- Moving part of an enclosed linear axis. Datum: drive screw's axis at the carriage's middle.
- Runs in a housing 40 wide, roof at 19.5, through an 11 wide slot; outer rims at 24, and between them a deck at 22.5, 29 wide. A rib on one wall, 1.6 thick at height 8.5, reaches in to 16.6.
- Four rollers (4 bore, 13 outside, 7 wide) at axis height, 12 either side, each under a 1.5 thick spacer. One pair must adjust 0.5 each way, wedged by an M4 screw from below. Its axles screw into a loose steel bar, 44 x 9.5 x 4, which lies on the carriage under the roof and takes the screw's cone.
- Drive nut: 10.2 body, 22 flange with 10.4 flats, two M3 screws 16 apart, 0.4 float.
- Home switch: at the motor's end of the travel the carriage presses its plunger, 2.4 across, 2.3 off centre at height -11.8. The foot that carries the switch reaches up to -15, and the tip of a screw in it, on the centre line, to -14.2.
- A 16 wide steel dust strip passes through it above the slot, rising on guides, each held by one M3 screw at height 18.
- Top: M4 clearance holes in rows 28 and 36 off centre, six a row, 8 pitch.
- Loads: 125 N along the axis; 150 N down at 32 off centre.
- Room: up to height 36, 90 wide.
- 50,000 a year.

The load path from plate to rollers passes through a narrow slot, so a bolted joint there is best avoided. One 6063-T6 extrusion, 48 mm long, forms plate, neck, slider and nut lug, with the strip's window and the nut's bore already in the profile. Milling from the ends cuts the neck and bridge back to 18 mm to make room for the rising strip.

The neck is 9.6 mm wide, 0.7 mm clear of the slot on each side. The wings are 3 mm thick: the hand load gives 150 x 17.7 / 72 = 37 MPa at their root. The 3 mm bridge is the weak place: 150 x 27.2 / 25.7 = 159 MPa, if the plate above gave no help.

Two axle holes are tapped M4. The other two are 5 mm plain holes, which give the 0.5 mm of adjustment. The 11 mm nut bore leaves the nut its float. A groove in one side clears the rib.

The model, in FreeCAD:

```python
"""Carriage."""

import FreeCAD as App
import Part
from FreeCAD import Vector
from math import radians, tan

GROOVE_DEPTH = 1.5
KEY_Y, KEY_Z, KEY_T, KEY_PLAY = 16.6, 8.5, 1.6, 0.6  # a rib on one wall lets the carriage in one way round only
PLATE_L, PLATE_W, PLATE_TOP, WING_T, PLATE_R = 48, 80, 30, 3, 3
PLATE_GROOVE_FROM, PLATE_GROOVE_TO = 12, 20
WING_PITCH, WING_HOLES, WING_ROW, WING_HOLE_D = 8, 6, 32, 4.3  # clearance for M4
LEG_Y, LEG_FOOT = 14.3, 23
WINDOW_W, WINDOW_TOP = 20, 28.7
BRIDGE_TOP, BRIDGE_L, NECK_W = 26, 18, 9.6
BRIDGE_CHAMFER, BRIDGE_CHAMFER_W, BRIDGE_CHAMFER_R = 1, 15.6, 1.5
SLIDER_HALF, SLIDER_TOP, SLIDER_UNDER, SLIDER_CHAMFER = 18, 15, 4.6, 2
SHELF_Y, SHELF_TOP, SEAT_Z = 6.8, 12, 5
LUG_W, LUG_L, LUG_BOTTOM = 14, 14, -13.4
NUT_WAY_W, NUT_WAY_TOP, NUT_BORE = 11.2, 12.4, 11
END_POCKET_R, END_POCKET_TOP, CARRIAGE_THREAD = 3.1, 28.5, 8
ROLLER_X, ROLLER_Y = 17, 12
SET_HOLE_D = 5  # the two set axles can move 0.5 each way
GUIDE_SCREW_Z = 18
NUT_HOLES = 16
PITCH = {2: 0.4, 3: 0.5, 4: 0.7}
RUN_OUT = 2  # pitches drilled past a thread's end
DRILL_POINT = 118
FIXED_ROLLERS = [(x, -ROLLER_Y) for x in (-ROLLER_X, ROLLER_X)]
SET_ROLLERS = [(x, ROLLER_Y) for x in (-ROLLER_X, ROLLER_X)]
X, Y, Z = Vector(1, 0, 0), Vector(0, 1, 0), Vector(0, 0, 1)


def point_length(d):
    return d / 2 / tan(radians(DRILL_POINT / 2))


def drill_depth(size, thread, run_out=RUN_OUT):
    return thread + run_out * PITCH[size]


def polygon_face(points):
    return Part.Face(Part.makePolygon(points + points[:1]))


def turned(*profile):
    """A solid of revolution about z from (radius, z) corners."""
    return polygon_face([Vector(r, 0, z) for r, z in profile]).revolve(Vector(0, 0, 0), Z, 360)


def tapped_hole(size, thread, run_out=RUN_OUT, through=False):
    """The room of a tapped hole with a chamfered mouth, from z = 0 down."""
    r, core, lead = size / 2, (size - PITCH[size]) / 2, size / 20
    mouth = [(0, 0), (r + lead, 0), (r, -lead), (r, -thread)]
    if through:
        return turned(*mouth, (0, -thread))
    deep = drill_depth(size, thread, run_out)
    return turned(*mouth, (core, -thread), (core, -deep), (0, -deep - point_length(2 * core)))


def block(start, end, width, bottom, top, radius=0):
    """A box along x, centred on y = 0, with its long edges rounded."""
    box = Part.makeBox(abs(end - start), width, top - bottom, Vector(min(start, end), -width / 2, bottom))
    if radius:
        box = box.makeFillet(radius, [e for e in box.Edges if e.BoundBox.XLength > 1])
    return box


def placed(shape, point, up):
    """The shape with its origin on the point and its z axis along up."""
    return shape.transformed(App.Placement(point, App.Rotation(Z, up)).toMatrix())


def carriage_section():
    """One extrusion: the winged plate, the window for the strip, the neck through the slot, the slider, and the lug with the nut's bore."""
    wing, dip = PLATE_TOP - WING_T, GROOVE_DEPTH
    plate = [(NECK_W / 2, SLIDER_TOP), (NECK_W / 2, LEG_FOOT), (LEG_Y, LEG_FOOT), (LEG_Y, wing - dip),
             (PLATE_GROOVE_TO - 0.5, wing - dip), (PLATE_GROOVE_TO - 0.5 + dip, wing), (PLATE_W / 2, wing), (PLATE_W / 2, PLATE_TOP),
             (PLATE_GROOVE_TO, PLATE_TOP), (PLATE_GROOVE_TO - dip, PLATE_TOP - dip),
             (PLATE_GROOVE_FROM + dip, PLATE_TOP - dip), (PLATE_GROOVE_FROM, PLATE_TOP)]
    lug = [(LUG_W / 2, LUG_BOTTOM), (LUG_W / 2, SLIDER_UNDER), (SLIDER_HALF, SLIDER_UNDER)]
    keyway = [(y, KEY_Z + way * (KEY_T / 2 + KEY_PLAY)) for way in (-1, 1) for y in (SLIDER_HALF, KEY_Y - KEY_PLAY)[::-way]]
    set_side = lug + keyway + [(SLIDER_HALF, SHELF_TOP), (SHELF_Y, SHELF_TOP), (SHELF_Y, SLIDER_TOP)] + plate
    fixed_side = lug + [(SLIDER_HALF, SLIDER_TOP - SLIDER_CHAMFER), (SLIDER_HALF - SLIDER_CHAMFER, SLIDER_TOP)] + plate
    outline = set_side + [(-y, z) for y, z in reversed(fixed_side)]
    body = polygon_face([Vector(-PLATE_L / 2, y, z) for y, z in outline]).extrude(Vector(PLATE_L, 0, 0))
    body = body.cut(block(-PLATE_L, PLATE_L, WINDOW_W, BRIDGE_TOP, WINDOW_TOP, 0.4))
    return body.cut(Part.makeCylinder(NUT_BORE / 2, 2 * PLATE_L, Vector(-PLATE_L, 0, 0), X))


def bridge_chamfer():
    """Breaks the bridge's edge under the guide's saddle; z = 0 on the bridge's end."""
    r, half = BRIDGE_CHAMFER_R, BRIDGE_CHAMFER_W / 2
    room = polygon_face([Vector(-r, -half, 0), Vector(0, -half, -r), Vector(r, -half, 0)]).extrude(Vector(0, 2 * half, 0))
    # a half cone closes each end
    end = polygon_face([Vector(0, half, 0), Vector(r, half, 0), Vector(0, half, -r)]).revolve(Vector(0, half, 0), Z, 180)
    return room.multiFuse([end, end.rotated(Vector(0, 0, 0), Z, 180)]).removeSplitter()


carriage, edge_break = carriage_section(), bridge_chamfer()
screw_hole = tapped_hole(3, CARRIAGE_THREAD)
axle_hole, preload_hole = tapped_hole(4, SLIDER_TOP - SEAT_Z, through=True), tapped_hole(4, SHELF_TOP - SLIDER_UNDER, through=True)

carriage = carriage.makeFillet(PLATE_R, [e for e in carriage.Edges
                                         if e.BoundBox.ZLength > 1 and abs(e.CenterOfMass.y) > WING_ROW])

for row in (-WING_ROW, WING_ROW):
    for y in (row - WING_PITCH / 2, row + WING_PITCH / 2):
        for i in range(WING_HOLES):
            x = (i - (WING_HOLES - 1) / 2) * WING_PITCH
            carriage = carriage.cut(Part.makeCylinder(WING_HOLE_D / 2, WING_T, Vector(x, y, PLATE_TOP - WING_T)))

for way in (1, -1):
    # bridge and neck are cut back for the strip's wave, the lug for the rollers
    bridge_end, outside = way * BRIDGE_L / 2, way * PLATE_L
    carriage = carriage.cut(block(bridge_end, outside, WINDOW_W, SLIDER_TOP, END_POCKET_TOP, END_POCKET_R))
    carriage = carriage.cut(block(bridge_end, outside, 2 * SLIDER_HALF, SLIDER_UNDER, SEAT_Z))
    carriage = carriage.cut(block(way * LUG_L / 2, outside, LUG_W, LUG_BOTTOM, SLIDER_UNDER))
    carriage = carriage.cut(placed(screw_hole, Vector(bridge_end, 0, GUIDE_SCREW_Z), X * way))
    carriage = carriage.cut(placed(edge_break, Vector(bridge_end, 0, BRIDGE_TOP + BRIDGE_CHAMFER_R - BRIDGE_CHAMFER), X * way))

nut_seat = -LUG_L / 2
carriage = carriage.cut(block(nut_seat, -PLATE_L, NUT_WAY_W, -NUT_WAY_TOP, NUT_WAY_TOP, END_POCKET_R))
for z in (-NUT_HOLES / 2, NUT_HOLES / 2):
    carriage = carriage.cut(placed(screw_hole, Vector(nut_seat, 0, z), X * -1))

for x, y in FIXED_ROLLERS:
    carriage = carriage.cut(placed(axle_hole, Vector(x, y, SEAT_Z), Z * -1))
for x, y in SET_ROLLERS:
    carriage = carriage.cut(Part.makeCylinder(SET_HOLE_D / 2, SHELF_TOP - SEAT_Z, Vector(x, y, SEAT_Z)))
carriage = carriage.cut(placed(preload_hole, Vector(0, ROLLER_Y, SLIDER_UNDER), Z * -1))

result = carriage.removeSplitter()
Part.show(result)
```
